The gear I need drives the folding knee of a toy robot through a slipping clutch. Measure from its clutch face, along the axis.

It turns freely on a 6 mm hexagon shaft. A 10-tooth pinion, module 1, 20 degrees, shift +0.35, drives it from 21 mm away; its teeth run from -0.2 to 11.3 mm and narrow slightly toward the clutch side. The large wheel on the pinion's arbor fills 11.3 to 17.3 mm and reaches within 6.1 mm of our axis. The case has an 11.55 mm bearing hole from 23.1 to 24.6 mm, and a cam takes thrust at 25 mm.

At 0 an acetal dog presses with up to 150 N. It has six radial ridges, 1 mm high, with 35-degree flanks and 1.3 mm crests, from radius 5.5 to 10 mm. The stage is 3.2:1. It works at 1.1 N m, slips near 2.1, and may see 3.3 if the clutch runs dry. 200,000 a year.

The dry clutch sets the strength: 3.3 N m at a 16 mm pitch radius is 206 N on the teeth. The wheel's shift of -0.35 leaves its 11 mm wide teeth only 1.5 mm thick at the root. Loaded at its tip, one tooth takes 200 N about 2.1 mm above that: 6 × 200 × 2.1 / (11 × 1.5²) = 102 MPa. I choose glass-filled PA6, moulded; with 30% glass it breaks near 180 MPa dry and 110 MPa moist.

With sharp root corners, the notch would take that stress past the moist figure. So the roots have a 0.4 mm radius. The pinion's tips leave 0.4 mm of room there, and the root stress falls to about 6 × 200 × 1.9 / (11 × 1.63²) = 78 MPa. The rounded corner still raises that about 1.6 times, to 125 MPa, which is too much for 30% glass when moist. I therefore take PA6 with 50% glass: that grade breaks near 150 MPa moist.

The teeth carry about 0.6 degrees of taper, opposite to the pinion's, so the pair bears along its whole width and not at one end.

Six grooves in the clutch face, 1.2 mm deep, take the ridges with 0.2 mm to spare below, so the flanks carry the load. The web behind is 3.4 mm thick, which leaves 2.2 mm under the grooves.

The hub has to pass the neighbouring wheel, so it starts at 11.8 mm across and narrows with draft. It leaves about 0.3 mm there and runs in the case at about 11.35 mm. It ends at 25 mm, against the cam, and takes the dog's push. The bore narrows from 7.7 to about 7.15 mm and clears the hexagon's 6.93 mm corners.

CAD program (build123d, mm):

```python
"""Output gear. It turns freely on the cross shaft; grooves in its face drive the clutch dog.

The clutch face lies at Z = -10.8, and the hub points to +Z. It is moulded in PA6 with 50% glass.
"""

from math import acos, atan2, cos, degrees, dist, pi, radians, sin, tan
from build123d import *

ADD, CUT = Mode.ADD, Mode.SUBTRACT
DRAFT = 1.0  # degrees on skins
RIB_DRAFT = 0.6


def polar(radius, angle, centre=(0, 0)):
    return centre[0] + radius * cos(radians(angle)), centre[1] + radius * sin(radians(angle))


SHIFT = 0.35
LIFT_STAGES = [(0.6, 44), (0.8, 36), (1.0, 32)]  # module and teeth of the wheel that each pinion drives
OUTPUT_Z, OUTPUT_FACE, OUTPUT_HUB_END, TOOTH_DRAFT = -10.8, 11.0, 14.2, 0.5
ROOT_R = 0.4  # rounds the tooth roots, just below the reach of the pinion's tips
DOG_RIDGES = 6
DOG_LIFT = 1.0
DOG_CREST, DOG_FLANK = 1.3, 35


def rim(corners, inset=0.0, z=0.0):
    """The edges round corners (x, y) or (x, y, radius), set in all round. A single corner is a circle."""
    if len(corners) == 1:
        x, y, radius = corners[0]
        return [Edge.make_circle(radius - inset, Plane((x, y, z)))]
    if sum(a[0] * b[1] - b[0] * a[1] for a, b in zip(corners, corners[1:] + corners[:1])) < 0:
        corners = corners[::-1]
    points, ends = [Vector(c[0], c[1], z) for c in corners], []
    for k, corner in enumerate(corners):
        come, go = (points[k] - points[k - 1]).normalized(), (points[(k + 1) % len(points)] - points[k]).normalized()
        turn = atan2(come.cross(go).Z, come.dot(go))
        inward = (Vector(-come.Y, come.X) + Vector(-go.Y, go.X)).normalized()
        tip, hand = points[k] + inward * (inset / cos(turn / 2)), 1 if turn > 0 else -1
        if len(corner) > 2:
            radius = max(corner[2] - hand * inset, 0.3)
            run = radius * tan(abs(turn) / 2)
            ends.append((tip - come * run, tip + inward * (hand * radius * (1 / cos(turn / 2) - 1)), tip + go * run))
        else:
            ends.append((tip,))
    edges = []
    for here, there in zip(ends, ends[1:] + ends[:1]):
        edges += [Edge.make_three_point_arc(*here)] if len(here) > 1 else []
        edges.append(Edge.make_line(here[-1], there[0]))
    return edges


def outline(corners, inset=0.0, z=0.0):
    return Face(Wire(rim(corners, inset, z)))


def lean(height, draft=DRAFT):
    return abs(height) * tan(radians(draft))


def flank(low, high):
    """The face between two edges of a loft: a true plane or cone where it is one."""
    a, b, c, d = low @ 0, low @ 1, high @ 1, high @ 0
    if low.geom_type == GeomType.LINE and abs((b - a).cross(d - a).normalized().dot(c - a)) < 1e-8:
        return Face(Wire.make_polygon([a, b, c, d]))
    if low.geom_type == GeomType.CIRCLE and dist(tuple(low.arc_center)[:2], tuple(high.arc_center)[:2]) + (low % 0 - high % 0).length < 1e-7:
        return Face.revolve(Edge.make_line(a, d), degrees(low.length / low.radius), Axis(low.arc_center, (a - low.arc_center).cross(low % 0)))
    return Face.make_surface_from_curves(low, high)


def posts(spots, d, start, end, mode=ADD, draft=RIB_DRAFT):
    """Round posts or holes, d across at start; they narrow toward end, or widen if the draft is negative."""
    far = d - 2 * lean(end - start, draft)
    low, high = (d, far) if end > start else (far, d)
    with Locations(*[(x, y, (start + end) / 2) for x, y in spots]):
        if draft:
            Cone(low / 2, high / 2, abs(end - start), mode=mode)
        else:
            Cylinder(d / 2, abs(end - start), mode=mode)


def turned(profile, spots=((0, 0),), mode=ADD):
    """Revolves corners (radius, z) about upright axes."""
    for x, y in spots:
        revolve(Pos(x, y) * (Plane.XZ * outline(profile)), Axis((x, y, 0), (0, 0, 1)), mode=mode)


def across(corners, start, end):
    """A solid drawn along X through an outline in Y and Z."""
    return Solid.extrude(Plane.YZ * outline(corners, z=start), (end - start, 0, 0))


def tooth_rim(module, count, shift=0.0, backlash=0.12, phase=0.0, inset=0.0, z=0.0):
    """The edges of a 20 degree involute gear with rounded roots, and with a tooth at the phase angle."""
    pitch, pressure = module * count / 2, radians(20)
    base, tip, root = pitch * cos(pressure), pitch + module * (1 + shift - (0.15 if shift > 0 else 0)) - inset, pitch - module * (1.25 - shift) - inset
    involute = lambda radius: tan(acos(min(base / radius, 1))) - acos(min(base / radius, 1))
    half = lambda radius: degrees((pi / 2 + 2 * shift * tan(pressure) - backlash - 2 * inset / module / cos(pressure)) / count + involute(pitch) - involute(radius))
    low, edges = max(base, root), []
    for k in range(count):
        middle = phase + 360 * k / count
        curve = lambda hand: [(*polar(radius, middle + hand * half(radius)), z) for radius in (low, (2 * low + tip) / 3, tip)]
        side = lambda radius, hand, tooth=0: polar(radius, middle + 360 * tooth / count + hand * half(low))
        edges += [Edge.make_three_point_arc(*curve(-1)), Edge.make_line(curve(-1)[2], curve(1)[2]), Edge.make_three_point_arc(*curve(1))]
        gap = [side(low, -1, 1), (*side(root, -1, 1), ROOT_R), (*side(root, 1), ROOT_R), side(low, 1)]
        edges += rim(gap, z=z)[:-1]  # all but the line across the gap's mouth
    return edges


def wide_gear(module, count, start, end, shift):
    """Its teeth narrow toward end; those of its mate narrow the other way, so that they bear all along."""
    slope = lean(end - start, TOOTH_DRAFT + 0.1) / 2
    rims = [tooth_rim(module, count, shift, inset=inset, z=z) for inset, z in ((-slope, start), (slope, end))]
    add(Solid(Shell([Face(Wire(rims[0])), *[flank(*pair) for pair in zip(*rims)], Face(Wire(rims[1]))])))


def ridges(count, inner, outer, z, foot, crest, height):
    """Radial ridges on a face, for a clutch or detent; a negative height points down."""
    sunk = -0.2 if height > 0 else 0.2
    ridge = across([(-foot / 2, z + sunk), (foot / 2, z + sunk), (foot / 2, z), (crest / 2, z + height), (-crest / 2, z + height), (-foot / 2, z)], inner, outer)
    return [Rot(0, 0, 360 * k / count) * ridge for k in range(count)]


def web(outer, inner, face, floor):
    """Cores a wheel out between its hub and its rim, from one face."""
    way = 1 if face > floor else -1
    turned([(inner + 0.15, floor), (outer - 0.15, floor), (outer, face + way * 0.5), (inner, face + way * 0.5)], mode=CUT)


def dog_ridges(inner, outer, z, height, play=0.0):
    foot = DOG_CREST + 2 * DOG_LIFT / tan(radians(DOG_FLANK)) + play
    return ridges(DOG_RIDGES, inner, outer, z, foot, foot - 2 * height / tan(radians(DOG_FLANK)), height)


with BuildPart() as wheel:
    wide_gear(*LIFT_STAGES[2], OUTPUT_Z, OUTPUT_Z + OUTPUT_FACE, -SHIFT)
    web(12.2, 5.9, OUTPUT_Z + OUTPUT_FACE, OUTPUT_Z + 3.4)
    posts([(0, 0)], 11.8, OUTPUT_Z + 2, OUTPUT_HUB_END)
    posts([(0, 0)], 7.7, OUTPUT_Z - 1, OUTPUT_HUB_END + 1, CUT)
    add(dog_ridges(5.2, 11, OUTPUT_Z, DOG_LIFT + 0.2, 0.1), mode=CUT)

result = wheel.part
```
